- Job: hold two lithium cells and their small circuit board behind a removable panel in a robot's base, so that all of it comes out with the panel.
- Datum: inner face of the panel, at the centre of the opening; x across, z up, depth inward (mm).
- Panel: M4 threads at x −9, z ±27.
- All of it must pass an opening of 40 × 82; there is 80 of depth.
- Cells: 14.5 across, 50.5 long, 19 g each, changed one at a time.
- Board: 48 × 70 × 1.6, with four M3 holes on 40 × 62. It needs 8 of air behind it.
- The robot's motion shakes it. The air is dry but dusty.
- Needed: 400 a year.

Cells and board together are too wide to lie flat behind a 40 mm opening, so they stand on edge, on both sides of one upright leg. That makes the bracket a plain angle: laser-cut from 2 mm mild steel, bent once with a 2 mm inside radius, and zinc-plated.

- The foot has two 4.5 mm holes for the panel's threads.
- The leg reaches 69 mm inward and is 74 mm high, which leaves 4 mm above and below in the opening.
- Both cells stand upright on the foot's side, 29 and 51 mm from the panel. Each has a pair of slots, 2.4 × 6 mm, for a cable tie. Cutting one tie frees one cell and leaves the other in service.
- The board goes on the other side, on 8 mm standoffs over four 3.4 mm holes. Its centre is 41 mm from the panel.

CAD program (CadQuery, mm):

```python
"""Battery bracket. The panel's inner face is z = 0, z is the depth inward and y is up; the centre of the opening is at x = 251, y = 87."""

import cadquery as cq


def grid(us, vs):
    return [(u, v) for u in us for v in vs]


CLEAR = {3: 3.4, 4: 4.5, 5: 5.5, 6: 6.6, 8: 9, 10: 11}
BOX_MID = 87
PANEL_X = 251


def moved(points, to):
    return [(u + to[0], v + to[1]) for u, v in points]


BATTERY_ANGLE = (PANEL_X - 17, PANEL_X + 2, 2, 69, (50, 124))
BRACKET_SPOTS = [(PANEL_X - 9, 60), (PANEL_X - 9, 114)]
CELL_D = 14.5
CELLS_OUT = (29, 51)
TIE_SLOTS = [u + way * (CELL_D + 1) / 2 for u in CELLS_OUT for way in (-1, 1)]
BOARD_OUT = 41
BOARD_SPOTS = grid((-20, 20), (-31, 31))

foot, x, t, length, (low, high) = BATTERY_ANGLE

bracket = (
    cq.Workplane("XZ", origin=(0, low, 0))
    .moveTo(foot, 0)
    .lineTo(x - t, 0)
    .tangentArcPoint((x + t, 2 * t), relative=False)
    .lineTo(x + t, length)
    .lineTo(x, length)
    .lineTo(x, 2 * t)
    .tangentArcPoint((x - t, t), relative=False)
    .lineTo(foot, t)
    .close()
    .extrude(low - high)
)

foot_holes = cq.Workplane("XY").pushPoints(BRACKET_SPOTS).circle(CLEAR[4] / 2).extrude(t)

# In (distance from the panel, height).
leg = cq.Plane(origin=(x + t, 0, 0), xDir=(0, 0, 1), normal=(-1, 0, 0))
board_holes = (
    cq.Workplane(leg)
    .pushPoints(moved(BOARD_SPOTS, (BOARD_OUT, BOX_MID)))
    .circle(CLEAR[3] / 2)
    .extrude(t)
)
tie_slots = (
    cq.Workplane(leg)
    .pushPoints(grid(TIE_SLOTS, [BOX_MID]))
    .slot2D(2 * 1.8 + 2.4, 2.4, 90)
    .extrude(t)
)

result = bracket.cut(foot_holes).cut(board_holes).cut(tie_slots)
```
